On the inner side of a prosthetic knee, this part joins the brake and its bearing to the shin frame. Positions are x forward and z up from the knee axis, and distances outwards from the mid-plane. The bearing, 40 mm bore, lies from 13.5 to 20.5. A hub up to 36 mm across reaches 15.9. The brake's core has a shoulder at 18 and a 12.96 mm square, its corners rounded to 2.5 mm, to 24, with an M6 thread. The frame's face is at 25.5, with M5 threads at x -5 and 14, z -53 and -71, and a 5 mm dowel at (4.5, -62). A 6 mm lock rod passes at (10, -32); its 12 mm button stops at 27.5. A 2 mm spring leg enters at (9.5, -19.9), reaching 30. The cover rests at 31, with a 4.7 mm peg, 3.5 mm long, at (0, 15). Loads are 2.6 kN upwards, or 30 N m about the axis. 200 a year.

Bearing seat, square and frame face must agree in one piece, so I mill it from a 7075-T6 block.

A plate from 25.5 to 31 mm lies on the frame's face and meets the cover. Its 5.5 mm take the M5 countersinks, 2.9 mm deep. It is 48 mm wide round the axis and narrows to 33 mm at the screws.

A 40 mm spigot carries the bearing against a 42 mm shoulder. Its inner end is hollowed to 36.4 mm to clear the hub. Behind that, a 13 mm square socket takes the core's torque. The socket runs to 24.5 mm, half a millimetre past the core, so the M6 screw pulls the core's shoulder tight against the mount.

The dowel fixes the position, and the four screws clamp. Smaller holes serve the lock rod, the spring's leg and the cover's peg; a 13 mm pocket, 3.5 mm deep, gives the lock's button its stop.

The model, in OpenSCAD:

```openscad
// Inner mount. Outwards from the mid-plane is -y.

$fn = 144;
eps = 0.01;

CLEAR_5 = 5.5;
CLEAR_6 = 6.6;
SINK_5 = 11.2;  // ISO 10642 heads
SINK_6 = 13.44;

function polar(radius, degrees, about = [0, 0]) =
    about + radius * [cos(degrees), sin(degrees)];

CORE_SHOULDER = 18;
CORE_END = 24;
SQUARE = 13;
SQUARE_CORNER = 2.5;
SOCKET_DEEP = CORE_END + 0.5;
BEARING_IN = 20;
BEARING_W = 7;
HOUSING_W = 20.5;
LEAD_IN = 0.4;
BEARING_FLOOR = HOUSING_W - BEARING_W;
SPIRAL_R = 22.5;
SPIRAL_STEP = 1.2;
SPIRAL_START = 302;
SPIRAL_BEND = 2.5;
SPIRAL_CENTRE = polar(-SPIRAL_STEP / 2, SPIRAL_START);
SPIRAL_INNER = polar(-SPIRAL_BEND, SPIRAL_START + 90, polar(SPIRAL_R, SPIRAL_START, SPIRAL_CENTRE));
TOGGLE_AT = [10, -32];
TOGGLE_STOP = 27.5;
MOUNT_IN = 25.5;
MOUNT_OUT = 31;
SPIGOT_SHOULDER_R = 21;
SPIGOT_ROOM_R = 18.2;
// x, z and corner radius
MOUNT_OUTLINE = [[-12, -78, 5], [21, -78, 5], [21, -24, 20], [24, -10, 20],
                 [24, 24, 24], [-24, 24, 24], [-24, -14, 18], [-12, -27, 10]];
MOUNT_SCREWS = [for (x = [-5, 14], z = [-53, -71]) [x, z]];
MOUNT_DOWEL = [4.5, -62];
DOWEL_D = 5;
PEG_AT = [0, 15];
PEG_D = 5;

thick = MOUNT_OUT - MOUNT_IN;

function unit(v) = v / norm(v);
function spot(p) = [p[0], p[1]];

// An outline with each corner rounded to its own radius.
function rounded(points) = [
    for (k = [0 : len(points) - 1])
        let (count = len(points),
             p = spot(points[k]),
             r = points[k][2],
             a = unit(spot(points[(k + count - 1) % count]) - p),
             b = unit(spot(points[(k + 1) % count]) - p),
             half = acos(a * b) / 2,
             centre = p + unit(a + b) * r / sin(half),
             start = p + a * r / tan(half) - centre,
             turn = sign(cross(b, a)) * (180 - 2 * half),
             steps = ceil($fn * abs(turn) / 360))
        for (i = [0 : steps])
            polar(r, atan2(start[1], start[0]) + turn * i / steps, centre)
];

module square_socket(grow = 0) {
    offset(r = SQUARE_CORNER + grow)
        square(SQUARE - 2 * SQUARE_CORNER, center = true);
}

// The room of a hole along +z, with its countersink.
module bore(d, depth, sink = 0) {
    translate([0, 0, -eps])
        cylinder(d = d, h = depth + eps);
    if (sink > 0)
        translate([0, 0, -eps])
            cylinder(d1 = sink + 2 * eps, d2 = d, h = (sink - d) / 2 + eps);
}

module from_outside(p) {
    translate([p[0], p[1], MOUNT_OUT])
        mirror([0, 0, 1])
            children();
}

module mount_holes() {
    for (p = MOUNT_SCREWS)
        from_outside(p) bore(CLEAR_5, thick + eps, SINK_5);
    from_outside([0, 0]) bore(CLEAR_6, 7, SINK_6);
    translate([MOUNT_DOWEL[0], MOUNT_DOWEL[1], MOUNT_IN])
        bore(DOWEL_D + 0.03, thick + eps, DOWEL_D + 1);
    from_outside(TOGGLE_AT) bore(13, MOUNT_OUT - TOGGLE_STOP);
    from_outside(TOGGLE_AT) bore(6.3, thick + eps);
    from_outside(PEG_AT) bore(PEG_D, 4);
    from_outside(SPIRAL_INNER) bore(2.2, thick + eps);
}

module spigot() {
    rotate_extrude()
        polygon([[0, CORE_SHOULDER], [SPIGOT_ROOM_R, CORE_SHOULDER],
                 [SPIGOT_ROOM_R, BEARING_FLOOR], [BEARING_IN - LEAD_IN, BEARING_FLOOR],
                 [BEARING_IN, BEARING_FLOOR + LEAD_IN], [BEARING_IN, HOUSING_W],
                 [SPIGOT_SHOULDER_R, HOUSING_W], [SPIGOT_SHOULDER_R, MOUNT_IN + eps],
                 [0, MOUNT_IN + eps]]);
}

module socket() {
    linear_extrude(SOCKET_DEEP) square_socket();
    // chamfered mouth
    hull() {
        translate([0, 0, CORE_SHOULDER - eps])
            linear_extrude(eps) square_socket(LEAD_IN);
        translate([0, 0, CORE_SHOULDER + LEAD_IN])
            linear_extrude(eps) square_socket();
    }
}

// Drawn with z outwards, then turned so that outwards is -y.
module mount() {
    rotate([90, 0, 0])
        difference() {
            union() {
                translate([0, 0, MOUNT_IN])
                    linear_extrude(thick) polygon(rounded(MOUNT_OUTLINE));
                spigot();
            }
            socket();
            mount_holes();
        }
}

mount();
```
